- Fixed shaft on which a pair of steel plates swings in a hand-worked press. Each press has two, one for the arm and one for the handle; one design serves both.
- Frame: two 8 mm plates, inner faces 76 mm either side of the middle, each with a reamed 13 mm hole. The shaft must also hold these plates at that distance.
- Moving plates: PTFE-lined bushes, 25 mm bore, 11.5 mm long, centred 27 mm (arm) or 55 mm (handle) either side of the middle.
- Worst load: 12 kN in all, shared by the arm's two bushes.
- Motion: swings of up to 81 degrees, dry, indoors.
- 3,000 a year.

The arm's position is the hard case. Each bush brings 6 kN at 53 mm from the middle of the frame plate, or 318 Nm. On a 25 mm bar that is about 210 MPa, so I take 42CrMo4, toughened.

The bushes run dry and want a smooth surface of true size. The shaft is ground to 24.95 mm and oiled, not plated. Sharp edges at the body's ends can scrape the PTFE lining when the bushes are slid on with only some 0.05 mm of play. So both edges have a 0.5 mm chamfer, and the ends enter the bores with about 1 mm of play.

The body is 152 mm long and its shoulders set the frame plates apart. A 12.96 mm spigot, 7 mm long, enters each plate. It stops 1 mm short of the outer face, so a washer clamps the plate against the shoulder and not the spigot's end. Each end is tapped M8, 18 mm deep. Just outside the shoulder the hollow spigot sees 6 kN at about 4 mm, or some 130 MPa.

The part in CadQuery (millimetres):

```python
"""Pivot shaft."""

import cadquery as cq

FRAME_Y = 76  # inner faces of the paired plates
SHAFT_D = 25
SPIGOT_D = 13
SPIGOT_L = 7
RUN = 0.05
SLIP = 0.04
END_THREAD, END_DRILL = 18, 21  # M8 in the ends of rods and shafts

length = 2 * FRAME_Y
end = length / 2 + SPIGOT_L

# Centred on z = 0
result = (
    cq.Workplane("XY")
    .cylinder(length, (SHAFT_D - RUN) / 2)
    .faces("<Z or >Z")
    .edges()
    .chamfer(0.5)  # spares the bushes' lining at assembly
    .union(cq.Workplane("XY").cylinder(2 * end, (SPIGOT_D - SLIP) / 2))
    .faces("<Z or >Z")
    .edges()
    .chamfer(0.5)
)

for face in (">Z", "<Z"):
    result = result.faces(face).workplane(origin=(0, 0, 0)).hole(8, END_THREAD)
    result = result.faces(face).workplane(origin=(0, 0, 0)).hole(6.8, END_DRILL)
```
